A closed nylon hoop, 92 mm across inside and 44 mm wide, surrounds the wearer's wrist on each arm of a powered suit. He steers the arm by hand, and now and then his wrist pushes against the hoop with about 50 N, so it needs a soft lining. A gloved hand must still slip through, which takes a free opening of at least 75 mm. The lining gets sweaty and has to be replaced from time to time. Ten are used a year.

A lining for a plain round hoop can be a straight strip, so I cut it flat from foam sheet and bend it in by hand. At 5 mm thick it leaves an opening of 92 − 10 = 82 mm, which passes the gloved hand. Spread over some 60 mm of wrist, the push presses it with only 50 / (60 × 40) = 0.02 MPa.

The strip is 40 mm wide, 2 mm less than the hoop at each edge, so that no foam stands out where a sleeve could peel it off. It is about 270 mm long. The hoop's circle, taken at the middle of the foam, measures 273, so the ends meet with a gap of 3 to 4 mm and don't buckle. Glue holds it, and a worn strip is peeled out and replaced.

The part in CadQuery (millimetres):

```python
"""Wrist pad."""

import math
import cadquery as cq

HOOP_W = 44
HOOP_T = 3
HOOP_D = 98
HOOP_PAD_T = 5

width = HOOP_W - 4
first = straight = 2
angle = math.radians(350)
radius = HOOP_D / 2 - HOOP_T - HOOP_PAD_T
outer = radius + HOOP_PAD_T


def bend_end(r, along=0):
    """The point at radius r where the bend ends, moved along the straight leg after it."""
    return (
        r * math.sin(angle) + along * math.cos(angle),
        outer - r * math.cos(angle) + along * math.sin(angle),
    )


result = (
    cq.Workplane("XZ")
    .moveTo(-first, 0)
    .lineTo(0, 0)
    .threePointArc((0, 2 * outer), bend_end(outer))
    .lineTo(*bend_end(outer, straight))
    .lineTo(*bend_end(radius, straight))
    .lineTo(*bend_end(radius))
    .threePointArc((0, outer + radius), (0, HOOP_PAD_T))
    .lineTo(-first, HOOP_PAD_T)
    .close()
    .extrude(width / 2, both=True)
)
```
